This plate ties a robot arm to a 438 mm wide frame and is the floor of an equipment box 116 mm deep. With x from mid-width and y from the front edge, M6 frame screws stand at x ±201.5 and ±137.9, y 17.5, and at x ±201.5, y 81.1; the arm's axis is at x -169.7, y 49.3, with a 78 mm spigot to centre, a stub on four M6 screws on a 24 mm circle, a 6 mm dowel 32 mm behind, and a 91 mm body starting 1.2 mm above the plate. The box needs M3 threads in the front edge at x -163, 22.5 and 208, M3 screws from below at x 214.2, y 41 and 99, M4 threads at x -27 and 97, y 22 and 92, and at x 150, y 34 and 102, and a 26 mm cable hole at x -55, y 93; the arm tilts with up to 74 N·m, 30 a year.

The arm's moment decides the thickness. At 74 N·m the foot tips about the edge of its 78 mm spigot and pulls the stub with 74/0.039 = 1.9 kN, or 475 N a screw. I take 9.53 mm aluminium 6061: under a recess 2 mm deep it leaves 7.5 mm of M6 thread, more than a diameter. The outline is laser cut, then recess and holes are milled from one zero, which keeps the arm's axis true to its dowel.

The recess is 78.1 mm across, for an easy fit. Three frame screws stand 45 mm from the axis, half under the arm's body. Their counterbores are 5 mm deep, so the 6 mm heads rise 1 mm and stay 0.2 mm clear of it, while 4.5 mm of plate remains under each head. The front edge is tapped 7 mm deep for the cover. The screws from below are countersunk, since the plate lies on the frame.

CAD program (CadQuery, mm):

```python
"""Arm plate. x = 0 at mid-width; y = 0 in the middle of the frame's length, 293 mm behind the plate's front edge; z = 0 on the frame."""

import cadquery as cq

PITCH = {2: 0.4, 2.5: 0.45, 3: 0.5, 4: 0.7, 5: 0.8, 6: 1, 8: 1.25}
TAP_DRILL = {2: 1.6, 2.5: 2.05, 3: 2.5, 4: 3.3, 5: 4.2, 6: 5, 8: 6.8}
CLEARANCE = {2: 2.4, 2.5: 2.9, 3: 3.4, 4: 4.5, 5: 5.5, 6: 6.6, 8: 9}
COUNTERBORE = {2: 4.2, 2.5: 5, 3: 6, 4: 7.6, 6: 11}
PRESS = 0.02
THICK = 9.53
FRAME_W, FRAME_L, FRAME_TOP = 438, 586, 205
TUBE = 34.925
SIDE_TUBE_X, END_TUBE_Y = (FRAME_W - TUBE) / 2, (FRAME_L - TUBE) / 2
MOUNT_SQUARE = 63.6  # screws round the arm's foot
END_TUBE_SCREWS = [s * x for s in (-1, 1) for x in (SIDE_TUBE_X, SIDE_TUBE_X - MOUNT_SQUARE)]
SIDE_TUBE_SCREWS = [s * y for s in (-1, 1) for y in (END_TUBE_Y - MOUNT_SQUARE, 110)]
ARM_X, ARM_Y = -SIDE_TUBE_X + MOUNT_SQUARE / 2, -END_TUBE_Y + MOUNT_SQUARE / 2
PLATE_TOP = FRAME_TOP + THICK
PLATE_SCREWS = [(x, -END_TUBE_Y) for x in END_TUBE_SCREWS] + [(s * SIDE_TUBE_X, SIDE_TUBE_SCREWS[0]) for s in (-1, 1)]
BOX_DEPTH = 116
BOX_FRONT, BOX_BACK = -FRAME_L / 2, -FRAME_L / 2 + BOX_DEPTH
BOX_END_X = FRAME_W / 2 - THICK / 2
BOX_LOW_SCREWS = (-163, 22.5, 208)
BOX_END_SCREWS = (-252, -194)
CABLE_HOLE_AT = (-55, -200)
CABLE_HOLE = 26
COMPUTER_AT = (35, -236)
COMPUTER_HOLES = (124, 70)
CONVERTER_AT = (150, -225)
CONVERTER_HOLES = 68
ARM_FOOT_Z = PLATE_TOP - 2
FOOT_SPIGOT = 78
FOOT_DOWEL = (0, 32)
STUB_SCREW_R = 12


def tapped_tool(m, depth):
    """Thread to depth along +y; the tap drill runs two pitches further and ends in its cone."""
    core, end = TAP_DRILL[m] / 2, depth + 2 * PITCH[m]
    return (
        cq.Workplane("XY")
        .polyline([(0, 0), (m / 2, 0), (m / 2, depth), (core, depth), (core, end), (0, end + 0.6 * core)])
        .close()
        .revolve(360, (0, 0), (0, 1))
    )


COMPUTER_SCREWS = [
    (COMPUTER_AT[0] + sx * COMPUTER_HOLES[0] / 2, COMPUTER_AT[1] + sy * COMPUTER_HOLES[1] / 2)
    for sx in (-1, 1)
    for sy in (-1, 1)
]
CONVERTER_SCREWS = [(CONVERTER_AT[0], CONVERTER_AT[1] + s * CONVERTER_HOLES / 2) for s in (-1, 1)]
PLATE_SEAT = 5  # the heads stand 1 mm proud

plate = (
    cq.Workplane("XY", origin=(0, (BOX_FRONT + BOX_BACK) / 2, 0))
    .box(FRAME_W, BOX_DEPTH, THICK, centered=(True, True, False))
)

# the arm's foot
plate = (
    plate.faces(">Z")
    .workplane(origin=(ARM_X, ARM_Y, THICK))
    .hole(FOOT_SPIGOT + 0.1, PLATE_TOP - ARM_FOOT_Z)  # centres the foot
    .polarArray(STUB_SCREW_R, 45, 360, 4)
    .hole(6)
    .pushPoints([FOOT_DOWEL])
    .hole(6 - PRESS)
)

plate = (
    plate.faces(">Z")
    .workplane(origin=(0, 0, THICK))
    .pushPoints(PLATE_SCREWS)
    .cboreHole(CLEARANCE[6], COUNTERBORE[6], PLATE_SEAT)
    .pushPoints(COMPUTER_SCREWS + CONVERTER_SCREWS)
    .hole(4)
    .pushPoints([CABLE_HOLE_AT])
    .hole(CABLE_HOLE)
)

# for ISO 10642, from beneath, where the workplane's y points to the front
plate = (
    plate.faces("<Z")
    .workplane(origin=(0, 0, 0))
    .pushPoints([(BOX_END_X, -y) for y in BOX_END_SCREWS])
    .cskHole(CLEARANCE[3], 2 * 1.12 * 3, 90)
)

for x in BOX_LOW_SCREWS:
    plate = plate.cut(tapped_tool(3, 7).translate((x, BOX_FRONT, THICK / 2)))

result = plate
```
